The battery of a small quadcopter is strapped up against the underside of a flat plate, from which screw heads stand out. Something must keep the soft pack off that metal and stop it sliding.

From the plate's centre and its lower face:
- the flat area is 22 x 22 mm;
- four heads, 4 mm in diameter and 1.6 mm high, are at (±10, ±10);
- four more, 5.7 mm in diameter and 1.65 mm high, are at (±17.1, ±17.1);
- the strap runs down past the plate 11.5 mm out, on any side.

The pack weighs up to 180 g, and the strap presses it on with up to 28 N. Packs are changed many times a day, outdoors, in damp and sun. The part must stay on the plate when the pack comes off. 500 are needed a year.

Grip, give and weather resistance point to rubber. EPDM stands sun and damp, and self-adhesive sheet stays on the plate when the pack is changed. The outline is flat, so a steel-rule die cuts it in one stroke, and such a die is cheap enough for 500 a year.

The tallest heads stand 1.65 mm out. A 3 mm sheet leaves 1.35 mm beyond them, so the pack rests on rubber, not metal.

In plan it fills the 22 mm square, which keeps it 0.5 mm inside the strap's path. The corners would run into the inner heads, so they are cut off 0.5 mm clear of them. That makes an octagon of about 420 mm², and 28 N presses it with only 28 / 420 = 0.07 MPa. The corners have 2 mm radii, so that they don't start to peel.

CAD program (OpenSCAD, mm):

```openscad
// Battery pad. z = 0 is its face towards the pack; the plate's lower face is at z = 3.

$fn = 96;

STACK_PITCH = 20; // square of the four inner screw heads
STACK_R = STACK_PITCH / sqrt(2);
BRACE_W = 22; // square middle of the lower plate, inside the strap's way
GRIP_T = 3; // stands 1.35 beyond the screw heads, so that the pack lies on rubber alone
GRIP_GAP = 0.5; // to those heads
GRIP_R = 2;
PAN_D = 4;

// The square middle, its corners cut off to clear the screw heads.
module outline() {
    intersection() {
        square(BRACE_W, center = true);
        rotate(45)
            square(2 * (STACK_R - PAN_D / 2 - GRIP_GAP), center = true);
    }
}

module pad() {
    linear_extrude(GRIP_T)
        offset(r = GRIP_R)
            offset(delta = -GRIP_R)
                outline();
}

pad();
```
